Eight blind joints in a bench need a lock that holds while the glue sets and stays if the glue ever fails. Each joint has a hole 8 mm in diameter and 56 mm deep, drilled from the outer face of a post or arm. A tenon 17.8 mm thick crosses it, from 21 to 39 mm below that face.

The joint between arm and rear post pulls with 540 N across the hole when someone leans back. The outer end is in plain view on dark woodwork, where no metal may show, and should end flush. Rooms are heated and dry in winter. Eight per bench at 40 benches is 320 a year.

Oak, turned from straight-grained dowel, meets the ban on visible metal and takes the same dark oil as the woodwork.

The diameter is 7.95 mm, a close fit that leaves a thin film for glue. At 54 mm long it ends flush, with 2 mm below it for surplus glue. It reaches 15 mm past the tenon, so the tenon is held on both sides. The pull therefore shears two sections: 540 / (2 × 49.6) = 5.4 MPa, with no help from the joint's own glue.

The last 4 mm taper by 1 mm in radius, so the point finds the hole in the tenon if it is slightly out of line. That taper lies wholly beyond the tenon. The head has a 0.5 mm chamfer against splitting under the mallet.

The model, in CadQuery:

```python
"""Joint peg."""

import cadquery as cq

PEG_D = 8
PEG_L = 54
PEG_PLAY, LEAD_L, LEAD_IN, HEAD_CHAMFER = 0.05, 4, 1, 0.5  # room for glue on the diameter, length and depth of the tapered point, chamfer of the head
d = PEG_D - PEG_PLAY
length = PEG_L

r = d / 2
result = (
    cq.Workplane("XZ")
    .polyline([(0, 0), (0, -length), (r - LEAD_IN, -length), (r, LEAD_L - length), (r, -HEAD_CHAMFER), (r - HEAD_CHAMFER, 0)])
    .close()
    .revolve(360, (0, 0, 0), (0, 1, 0))
)
```
